One side of a robot's shoulder joint is driven; on the other, this part links the arm to a free-running ball bearing over about 90° of swing. The arm ends in a 3 mm aluminium plate with a 6 mm hole, behind which a servo leaves a recess only 10 mm across and 3 mm deep; 8 mm beyond the plate's outer face lies the fork's 5 mm thick cheek with the bearing in it, 8 mm bore, 16 mm outside and 5 mm wide, whose inner ring measures 10.6 mm across. When the shoulder's lifting drive stalls, the bearing pushes sideways with 263 N, and a year's production takes six.

Everything lies on one axis, so the part is turned from stainless bar and needs no coating on its bearing seat. A 10.5 mm collar fills the 8 mm gap. It is just smaller than the inner ring's 10.6 mm, so it backs that ring and never rubs the outer one.

The journal is 8.005 mm for a light press in the bearing, 5 mm long like the bearing, with a chamfered end. On the other side a 5.98 mm pilot centres the stud in the arm's plate. It is 2.5 mm long, shorter than the 3 mm plate, so a screw clamps the plate and not the pilot.

The bore is tapped M4 right through. A low-headed screw from behind fits the servo's recess. The bearing's load acts 10.5 mm from the plate: 263 × 10.5 = 2.8 N m, or about 25 MPa in the drilled collar.

CAD program (FreeCAD, mm):

```python
"""Idler stud. Tapped M4; the head of its screw lies in the recess of the servo's back"""

import FreeCAD as App
import Part
from FreeCAD import Vector

LEAD_IN = 0.5
BEARING = {"688": (8, 16, 5, 10.6), "2005": (20, 31, 5, 26.2), "6806": (30, 42, 7, 33.8)}
JOURNAL = {size: ring[0] + (0.01 if ring[1] > 20 else 0.005) for size, ring in BEARING.items()}  # k5
BLOCK_HALF = 22
FORK_HALF = 33
CHEEK_T = 5
ARM_PLATE_T = 3
STUD_COLLAR_D = 10.5
STUD_PILOT = (6, 2.5)


def turned(profile):
    """Revolves (diameter, z) corners about z."""
    points = [Vector(d / 2, 0, z) for d, z in profile]
    face = Part.Face(Part.makePolygon(points + points[:1]))
    return face.revolve(Vector(0, 0, 0), Vector(0, 0, 1), 360)


STUD_COLLAR = FORK_HALF - BLOCK_HALF - ARM_PLATE_T
STUD_L = STUD_COLLAR + CHEEK_T


def pin_profile(length):
    bore = JOURNAL["688"]
    return [(bore, length - LEAD_IN), (bore - 2 * LEAD_IN, length)]


STUD = [(STUD_PILOT[0] - 0.02, -STUD_PILOT[1]), (STUD_PILOT[0] - 0.02, 0), (STUD_COLLAR_D, 0), (STUD_COLLAR_D, STUD_COLLAR), (JOURNAL["688"], STUD_COLLAR), *pin_profile(STUD_L)]

stud = turned([(4, -STUD_PILOT[1]), *STUD, (4, STUD_L)])

result = stud
Part.show(result)
```
